- Clamps the installer's earth cable, 14 to 2 AWG (the largest about 7.5 mm over its strands), inside a switch box.
- Stands on a brass strap, 13 mm wide and 1.5 mm thick, which lies on the box's steel back wall.
- An M5 screw on the strap's centreline holds it down. With its spring washer, the head stands 3.5 mm high.
- The cable arrives at right angles to the strap, from the side where the screw is, and passes over the screw's head.
- Tightening the cable must not turn the lug on its single screw.
- The cable is fitted by screwdriver from the front.
- Dry indoor air; copper or aluminium cable.
- 1,500 a year.

All the awkward shape lies in one profile, so I saw 13 mm slices from an extruded 6061-T6 section, then drill, tap and tin them. Tin suits both copper and aluminium cable.

A tongue 3.5 mm thick sits on the strap and takes the M5 screw. Beside it rises a 13 mm wide block, 24 mm high. The screw's head ends 7 mm above the strap, so the 9 mm cable bore starts at 7.5 mm and the bare strands clear it. The insulation of a 2 AWG cable, about 1.2 mm thick, would not, so the cable is stripped for 25 mm, to beyond the head.

An M6 set screw, 16 mm long, comes down from the top through 7.5 mm of thread. The bore's floor is left whole, so the cable is pressed on solid metal.

The screw is M6 for the sake of a stranded 14 AWG cable. An M8 screw would meet the sides of the round bore while its tip is still 1.2 mm above the floor; a solid wire of 1.6 mm would be squeezed, but 2.1 mm² of loose strands could spread in the 5 mm² left there. The M6 screw's 4 mm tip reaches down to 0.5 mm and leaves only 1.3 mm². The strands go in twisted together: 1.9 mm thick, they cannot slip up into the 1.5 mm on either side of the screw.

Against turning, the block drops 1.3 mm below the tongue and forms a heel along the strap's edge. With the lug centred, the 0.2 mm gap there lets it turn less than 2 degrees before it bears. The M5 screw's play in the 5.5 mm holes of lug and strap can open the gap to 0.7 mm, and the turn to about 6 degrees, so the heel is pushed against the strap while that screw is tightened. The heel also stays 0.2 mm off the wall, so the screw clamps the tongue firmly on the brass.

The part in build123d (millimetres):

```python
"""Earth lug."""

from build123d import *

SHEET = 1.5
M5_CLEAR = 5.5
LUG = 13
LUG_BORE = 9
SET_SCREW = 6  # a wider one would jam in the round bore above a thin cable
EARTH_LUG_H, EARTH_FLOOR, EARTH_TONGUE, EARTH_BORE_X = 24, 7.5, 3.5, 12
HEEL = (LUG / 2 + 0.2, 0.2 - SHEET)
EARTH_SECTION = [(-6, 0), (HEEL[0], 0), HEEL, (EARTH_BORE_X + LUG / 2, HEEL[1]), (EARTH_BORE_X + LUG / 2, EARTH_LUG_H),
                 (EARTH_BORE_X - LUG / 2, EARTH_LUG_H), (EARTH_BORE_X - LUG / 2, EARTH_TONGUE), (-6, EARTH_TONGUE)]


def outline(*points):
    """A face through (x, y) or (x, y, corner radius)."""
    with BuildSketch() as face:
        Polygon(*[p[:2] for p in points])
        for x, y, r in (p for p in points if len(p) == 3):
            fillet(face.vertices().sort_by_distance((x, y, 0))[0], r)
    return face.face()


def discs(d, points):
    return [Pos(*p) * Face(Wire.make_circle(d / 2)) for p in points]


def pad(faces, z0, z1, taper=0, mode=Mode.ADD):
    """Extrudes faces from z0 to z1 in the part being built; with a taper they narrow toward z1."""
    for face in faces if isinstance(faces, list) else faces.faces():
        solid = extrude(face, abs(z1 - z0), dir=(0, 0, 1), taper=taper, mode=Mode.PRIVATE)
        add(Pos(0, 0, z0) * (solid if z1 > z0 else solid.mirror(Plane.XY)), mode=mode)


def pocket(faces, z0, z1, taper=0):
    pad(faces, z0, z1, taper, Mode.SUBTRACT)


def pierce(plane, faces, reach):
    """Cuts faces, sketched on plane, through the part being built, to reach on either side."""
    extrude([plane * face for face in faces], reach, both=True, mode=Mode.SUBTRACT)


def wire_seat(x, floor, top):
    """A lug's bore, which runs along x, and the set screw's thread in its roof; its floor stays whole."""
    pierce(Plane.YZ.offset(x), discs(LUG_BORE, [(0, floor + LUG_BORE / 2)]), LUG)
    pocket(discs(SET_SCREW, [(x, 0)]), floor + LUG_BORE / 2, top)


with BuildPart() as lug:
    extrude(Plane.XZ * outline(*EARTH_SECTION), LUG / 2, both=True)
    wire_seat(EARTH_BORE_X, EARTH_FLOOR, EARTH_LUG_H)
    Hole(M5_CLEAR / 2)

result = lug.part
```
